Each end of a robot track's bed is closed by a plate that is welded to two hollow beams and holds two stop posts for the carriage. From the floor and the track's centre line, the beams are 100 mm wide, centred 345 mm to each side, and reach from 12 to 262 mm high, with a strip at least 10 mm thick on top; a floor plate between them has its top at 75 mm, and the cable trough on it must run out over the end. Each post is fixed by three M16 screws, 340 mm from the centre line at heights of 150, 195 and 240 mm, and a buffer can push it outward with about 11 kN at 358 mm; 120 plates are needed a year.

The posts' screws need deep threads, and they land over the hollow of the beams, where nothing else can hold them. The plate is therefore 25 mm thick, about one and a half diameters of M16.

A post tips about its foot at 105 mm. Then 11 kN × 253 mm puts about 13 kN on the top screw, or some 85 MPa on its 157 mm².

The outline is a wide U, 790 by 260 mm. It covers both beams and the lowest 10 mm of their strips, and drops to 75 mm between them so that the trough runs out over it.

I cut it by laser from S355, which welds well to the beams. A 6 mm vent for each beam is drilled before welding, so that hot air can leave the closed beam during welding and stress relief. The M16 threads are made afterwards. The outer face has a 0.5 mm chamfer, because people walk past it.

The model, in CadQuery:

```python
"""End plate."""

import cadquery as cq

BED_HALF = 395
BED_Z = 12
BEAM_W = 100
BEAM_H = 250
STRIP_T, END_T = 10, 25
WELL_HALF = BED_HALF - BEAM_W
BED_TOP = BED_Z + BEAM_H + STRIP_T
FLOOR_Z = 75
POST_Z0 = 105
POST_Y = 340
POST_ZS = (150, 195, 240)
EDGE_BREAK = 0.5  # on cut edges that a hand meets; those drawn square are deburred at the bench before coating


def grid(us, vs):
    return [(u, v) for u in us for v in vs]


half = [(BED_HALF, BED_Z), (BED_HALF, BED_TOP), (WELL_HALF, BED_TOP), (WELL_HALF, FLOOR_Z)]
plate = (
    cq.Workplane("YZ")
    .polyline(half + [(-y, z) for y, z in half[::-1]])
    .close()
    .extrude(END_T)
    .edges("|X")
    .filter(lambda e: abs(e.Center().z - FLOOR_Z) < 0.01)
    .fillet(3)
    .faces(">X")
    .edges()
    .chamfer(EDGE_BREAK)
)

outer_face = cq.Workplane("YZ", origin=(END_T, 0, 0))
plate = (
    plate.copyWorkplane(outer_face)
    .pushPoints(grid((-POST_Y, POST_Y), POST_ZS))
    .hole(16)  # posts, tapped M16
    .copyWorkplane(outer_face)
    .pushPoints(grid((-POST_Y, POST_Y), [POST_Z0 + 15]))
    .hole(6)  # the beams breathe behind the posts
)

result = plate
```
